This is the pipe that carries the robot's water cannon and feeds it. It stands upright on a stainless flange and reaches the cannon's swivel exactly 116.5 mm higher.

**Bottom:** flat stainless face, 70.1 mm bore. A 10 mm thick square foot plate for the four mounting bolts will be joined to your part, flush with its lower end; its bore can suit you.

**Top:** the swivel has a 122 mm flange, a pilot 89.9 mm across and 3 mm high, and a 60 mm waterway. Four M6 screws come down on a 51 mm radius, in line with the foot plate's corners. The pilot's end face carries a 3 mm O-ring, in a groove from 70 to 78 mm across and 2.3 mm deep.

**Room:** a 126 mm hole in the deck surrounds it.

**Load:** 12 bar inside; up to 300 N m of bending and 2.2 kN downward from the jet.

40 L/s of water or foam solution runs through it. Both joints must be tight and must open for service. 100 a year.

Strength is easy here; the seals and joints set the sizes. I turn it from 6061-T6 hollow bar with a 64 mm bore, a little wider than the swivel's.

The lower face needs an O-ring outside the 70.1 mm bore. Its groove runs from 74 to 82 mm, 2.3 mm deep, so the end is 86 mm across. Above 10 mm the tube grows to 90 mm, and the foot plate is welded on against that step. The groove is milled after welding, when the face has stopped moving.

The top flange is 122 mm across and 12 mm thick, with four M6 threads. A 90 mm recess, 3.2 mm deep, centres the swivel's pilot without bottoming on it. Its floor is the seat for the swivel's O-ring, which it squeezes by 3 - 2.3 - 0.2 = 0.5 mm. The threads run right through, beside the tube.

Bending at the 86 mm end is 300,000/43,300 = 7 MPa, far below what welded 6061 bears.

CAD program (CadQuery, mm):

```python
"""Riser."""

import cadquery as cq

FEED_Z = 343
FEED_ELBOW_R = 63.5
STAND_T = 10
STAND_TOP = FEED_Z + FEED_ELBOW_R + STAND_T
RISER_D, RISER_TOP, RISER_GROOVE = 90, 533, (74, 82)
FLANGE_D = 122
FLANGE_T = 12
FLANGE_BOLT_R = 51
PILOT_D = 90
PILOT_H = 3
GROOVE_DEEP = 2.3
REGISTER_H = PILOT_H + 0.2
BEND_BORE = 64
EDGE = 0.5

top = RISER_TOP - STAND_TOP

spigot = (
    cq.Workplane("XY")
    .circle((RISER_D - 4) / 2)
    .extrude(STAND_T)
    .faces("<Z").edges().chamfer(EDGE)
)
pipe = (
    cq.Workplane("XY", origin=(0, 0, STAND_T))
    .circle(RISER_D / 2)
    .extrude(top - FLANGE_T - STAND_T)
    .faces("<Z").edges().chamfer(EDGE)
)
flange = (
    cq.Workplane("XY", origin=(0, 0, top - FLANGE_T))
    .circle(FLANGE_D / 2)
    .extrude(FLANGE_T)
    .edges("%CIRCLE").chamfer(EDGE)
)

# bore and register, with their edges broken
riser = (
    spigot.union(pipe).union(flange)
    .faces(">Z").workplane(origin=(0, 0, top))
    .cboreHole(BEND_BORE, PILOT_D, REGISTER_H)
)
riser = riser.edges("%CIRCLE").edges(cq.selectors.RadiusNthSelector(0)).chamfer(EDGE)
riser = riser.faces(">Z").edges(cq.selectors.RadiusNthSelector(0)).chamfer(EDGE)

groove = (
    cq.Workplane("XY")
    .circle(RISER_GROOVE[1] / 2)
    .circle(RISER_GROOVE[0] / 2)
    .extrude(GROOVE_DEEP)
)

result = (
    riser.cut(groove)
    .faces(">Z").workplane(origin=(0, 0, top))
    .polarArray(FLANGE_BOLT_R, 45, 360, 4)
    .hole(6, FLANGE_T)
)
```
